A 100 W servo has to be joined to a strain wave gearhead inside a robot's column of 82 mm bore, 200 times a year. The gearhead's face is 53 mm square, with a recess 38 mm across and 2.5 mm deep, and four M4 screws pass through it on a 62 mm circle, at its corners, their 7 mm heads on the motor's side; its wave generator reaches from 2 mm outside that face to 12 mm inside. The motor is 40 mm square with 2.5 mm bevelled corners, and has a 30 mm pilot 2.5 mm high, a shaft 25 mm long, and two M4 screws on a 46 mm circle, in opposite corners, that reach 8 mm beyond its face. Shaft and generator must share one axis; the motor's peak is 0.95 Nm.

The shared axis comes first: a 37.94 mm spigot for the gearhead and a 30 mm bore for the motor's pilot are milled in one set-up, from 6061-T6 plate.

The plate is 10 mm thick. The 25 mm shaft then reaches 15 mm into the gearhead, 3 mm past the generator's far end, and the motor's screws find 8 mm of thread. The spigot adds 2 mm, short of the recess's 2.5 mm, so the flat faces meet. The bore runs right through, and leaves room for the end of the generator that stands out.

The outline repeats the gearhead's 53 mm square. The motor is turned by 45° against it: aligned, its corners would come within 1 mm of the gearhead's screw heads. The price is a wall of 1.5 mm between each motor thread and the plate's edge, which is enough for 0.95 Nm.

CAD program (build123d, mm):

```python
"""Motor adapter."""

from math import cos, radians, sin
from build123d import *

def polar(radius, angle):
    return (radius * cos(radians(angle)), radius * sin(radians(angle)))


def circle_of(count, diameter, first=0, centre=(0, 0)):
    return [(centre[0] + x, centre[1] + y) for x, y in (polar(diameter / 2, first + k * 360 / count) for k in range(count))]


def upward(z, points):
    return [Pos(x, y, z) * Rot(180, 0, 0) for x, y in points]


CLEARANCE = {2.5: 2.9, 3: 3.4, 4: 4.5, 5: 5.5, 6: 6.6}
EDGE = 0.3
SLIP = 0.06
GEAR_W = 53
ADAPTER_T = 10
GEAR_SCREWS = circle_of(4, 62, 45)
SERVO_100 = (40, 66, 30, 8, 25, 46, 4, 2)


def outline(*corners):
    """A polygon; a third number at a corner is its radius."""
    with BuildSketch() as sketch:
        Polygon(*[c[:2] for c in corners], align=None)
        for x, y, radius in (c for c in corners if len(c) > 2):
            fillet(sketch.vertices().sort_by_distance((x, y, 0))[0], radius)
    return sketch.sketch


def discs(diameter, points=((0, 0),)):
    with BuildSketch() as sketch:
        with Locations(*points):
            Circle(diameter / 2)
    return sketch.sketch


def window(x0, x1, y0, y1, radius=0):
    return outline(*[(*corner, radius) if radius else corner for corner in ((x0, y0), (x1, y0), (x1, y1), (x0, y1))])


def pad(sketch, low, high, plane=Plane.XY, mode=Mode.ADD):
    extrude(plane.offset(low) * sketch, amount=high - low, dir=plane.z_dir, mode=mode)


def half_section(*corners, base=0):
    """A lathe profile of (diameter, height) corners; a third number is a corner's chamfer. base is the height of the piece's origin."""
    points = [Vector(c[0] / 2, c[1] - base) for c in corners]
    path = []
    for k, (corner, point) in enumerate(zip(corners, points)):
        neighbours = (points[k - 1], points[(k + 1) % len(points)])
        path += [point + (other - point).normalized() * corner[2] for other in neighbours] if len(corner) > 2 else [point]
    return Plane.XZ * outline(*[(p.X, p.Y) for p in path])


def turned(*corners, base=0, mode=Mode.ADD):
    revolve(half_section(*corners, base=base), Axis.Z, mode=mode)


def holes(seats, *steps):
    """A stepped hole of (diameter, depth) corners at each seat."""
    with BuildPart() as tool:
        turned((0, -steps[0][1]), *[(d, -depth) for d, depth in steps], *([(0, -steps[-1][1])] if steps[-1][0] else []))
    with Locations(*seats):
        add(tool.part, mode=Mode.SUBTRACT)


def drilled(seats, diameter, depth):
    holes(seats, (diameter, 0), (diameter, depth))


def bored(seats, diameter, depth):
    """A seat or pilot bore with its lead-in."""
    holes(seats, (diameter + 2 * EDGE, 0), (diameter, EDGE), (diameter, depth))


with BuildPart() as adapter:
    pad(window(-GEAR_W / 2, GEAR_W / 2, -GEAR_W / 2, GEAR_W / 2, 4), 0, ADAPTER_T)
    pad(discs(38 - SLIP), ADAPTER_T, ADAPTER_T + 2)
    bored(upward(0, [(0, 0)]), SERVO_100[2], ADAPTER_T + 2)
    drilled(upward(0, GEAR_SCREWS), CLEARANCE[4], ADAPTER_T)
    drilled(upward(0, circle_of(2, SERVO_100[5], 90)), 4, ADAPTER_T)  # M4

result = adapter.part
```
